A stepper motor's stator is a 21 mm high stack of sheets, and this is the sheet that repeats, 820,000 times a year. It surrounds a rotor of 25.85 mm with 50 teeth, each 0.6 mm wide, across an air gap of 0.075 mm, and has to help give 0.4 Nm at 1.68 A with little detent torque. Eight coils of 42 turns, in wire 0.44 mm over the enamel, are wound in place by a needle, over plastic liners 0.66 mm thick. The outside is 42 mm square, and its corners centre two end caps bored to 50.5 mm. Four M3 screws pass through on a 31 mm square. The field alternates at up to 625 Hz, and the sheets must hold together as a stack before they are clamped.

Alternating flux calls for thin electrical steel, and this quantity calls for a die: M400-50A, 0.5 mm thick, 42 sheets to the stack with its end sheet.

The 26 mm bore carries eight poles of six teeth. The teeth are 0.6 mm wide like the rotor's, but 7° apart instead of 7.2°, so they don't all line up at once and the detent torque drops. Each pole is 4.4 mm wide against 6 × 0.6 = 3.6 mm of teeth, so the teeth saturate first.

The slots open to the bore through 1.6 mm mouths for the needle. Behind them, the yoke is 1.9 mm deep at the flat sides. The 3.4 mm screw holes sit behind the diagonal poles and leave about the same width of iron beside the slots.

The corners lie on a 50.49 mm circle, which leaves the caps 0.01 mm of play. Punched sheets don't stack that true, so the corners and the bore are ground on the whole stack. The program draws the sheet as ground; the die has to leave about 0.05 mm of iron a side on both. Eight half-sheared pegs, 1.5 mm wide and 0.25 mm high, grip in the next sheet.

CAD program (build123d, mm):

```python
"""Stator lamination."""

from math import cos, radians, tan
from build123d import *

frame = 42
hole_pitch = 31  # NEMA 17 flange: four M3
register_d = 50.5
corner_d = register_d - 0.01  # H6/h5, over the stator's round corners, on which the caps centre
tie_hole_d = 3.4
sheet = 0.5
bore_d = 26
poles = 8
pole_teeth = 6
pole_tooth_pitch = 7  # a little under the rotor's, which takes out most of the detent torque
tooth_w, tooth_h = 0.6, 0.5
pole_w = 4.4  # wider than its six teeth together, so that they saturate first
shoe_a, yoke_a = 14.5, 19.1  # from the axis to the back of a pole shoe, and to the yoke
mouth_w = 1.6  # between two shoes, and between two coils, for the winding needle
slot_r = 0.3
dimple_d, dimple_h = 1.5, 0.25
dimple_grip = 0.02
stator_dimple = (18.6, 11.6)
tie_holes = [(x * hole_pitch / 2, y * hole_pitch / 2) for x in (-1, 1) for y in (-1, 1)]
stator_dimples = [(x * a, y * b) for a, b in (stator_dimple, stator_dimple[::-1]) for x in (-1, 1) for y in (-1, 1)]
half_pole = 180 / poles


def slope(angle):
    return tan(radians(angle))


def slot_points(inset=0, opening=mouth_w):
    """One winding slot, about the x axis, with its mouth: inset is taken off the iron's faces."""
    shoe, side, yoke = shoe_a + inset, pole_w / 2 + inset, yoke_a - inset
    mouth = shoe * slope(half_pole) - opening / 2 / cos(radians(half_pole))
    half = [Vector(u, v).rotate(Axis.Z, -half_pole) for u, v in ((shoe, mouth), (shoe, side), (yoke, side))]
    half = [(q.X, q.Y) for q in half]
    return [*half, (yoke / cos(radians(half_pole)), 0), *[(x, -y) for x, y in half[::-1]]]


def stator_grooves():
    """Angles of the gaps between the teeth of all poles."""
    return [2 * half_pole * k + (j - pole_teeth / 2 + 1) * pole_tooth_pitch for k in range(poles) for j in range(pole_teeth - 1)]


def groove_w(d, angle):
    return d / 2 * radians(angle) - tooth_w


def slot_sketch(points):
    """An outline in a slot, with all corners round but those at the mouth."""
    with BuildSketch(mode=Mode.PRIVATE) as s:
        Polygon(*points, align=None)
        fillet([v for v in s.vertices() if abs(v.Y) > mouth_w or v.X > yoke_a], slot_r)
    return s.sketch


def stator_slot():
    return slot_sketch(slot_points())


def stator_outside(d=corner_d):
    with BuildSketch(mode=Mode.PRIVATE) as s:
        Rectangle(frame, frame)
        Circle(d / 2, mode=Mode.INTERSECT)
    return s.sketch


def stator_bore(d=bore_d):
    """The bore with its 48 teeth and the mouths of the slots."""
    with BuildSketch(mode=Mode.PRIVATE) as s:
        Circle(d / 2)
        with Locations(*[Rot(Z=a) for a in stator_grooves()]):
            Rectangle(bore_d / 2 + tooth_h, groove_w(bore_d, pole_tooth_pitch), align=(Align.MIN, Align.CENTER))
        with PolarLocations(0, poles, half_pole):
            Rectangle(yoke_a - 1, mouth_w, align=(Align.MIN, Align.CENTER))
    return s.sketch


def stator_face():
    with BuildSketch(mode=Mode.PRIVATE) as s:
        add(stator_outside())
        with PolarLocations(0, poles, half_pole):
            add(stator_slot(), mode=Mode.SUBTRACT)
        add(stator_bore(), mode=Mode.SUBTRACT)
        with Locations(*tie_holes):
            Circle(tie_hole_d / 2, mode=Mode.SUBTRACT)
    return s.sketch


face = stator_face()
dimples = stator_dimples
last = False

with BuildPart() as p:
    extrude(face, amount=sheet, dir=(0, 0, 1))
    with BuildSketch():
        with Locations(*dimples):
            Circle(dimple_d / 2)
    extrude(amount=sheet if last else dimple_h, mode=Mode.SUBTRACT)
    if not last:
        with BuildSketch(Plane.XY.offset(sheet)):
            with Locations(*dimples):
                Circle((dimple_d + dimple_grip) / 2)
        extrude(amount=dimple_h)

result = p.part
```
